A quarter-turn lock keeps the tank door of a disinfection robot shut, and this is the part that turns behind the fixed strike, in air that carries peroxide vapour. The lock drives it by a 7 mm square, 1.8 mm long, and clamps it with an M5 screw; the strike's near edge is 23.5 mm from the lock's axis, it is 25 mm wide and 80 high, and its back face lies 0.65 mm in front of the tongue's seat. Shut, the tongue must withstand a 50 N pull on the knob; turned by 90° it must clear the strike. 300 a year.

A flat strip does this, so it is laser-cut from 2 mm sheet and tumbled to take off its edges. Stainless 304 needs no coating that the strike could rub through. The thickness is just more than the 1.8 mm square, so the screw clamps the tongue and not the lock's end.

It reaches 38 mm from the axis, which puts 14.5 mm behind the strike. The width of 16 mm leaves 4.4 mm on each side of the 7.2 mm square hole. There it is weakest: 50 N × 19.9 mm on a section 8.8 wide and 2 thick gives 170 MPa, below the 205 MPa or so at which 304 yields.

Turned upright, it reaches only 8 mm towards the strike and clears it by 15.5. Both ends are fully rounded, so they do not catch a hand at the filler.

The model, in CadQuery:

```python
"""Lock tongue."""

import cadquery as cq

SHEET = 2  # the tongue's thickness
LOCK_SQUARE = 7

result = (
    cq.Workplane("XY")
    .pushPoints([(-15, 0)])
    .slot2D(46, 16)
    .pushPoints([(0, 0)])
    .rect(LOCK_SQUARE + 0.2, LOCK_SQUARE + 0.2)
    .extrude(SHEET)
)
```
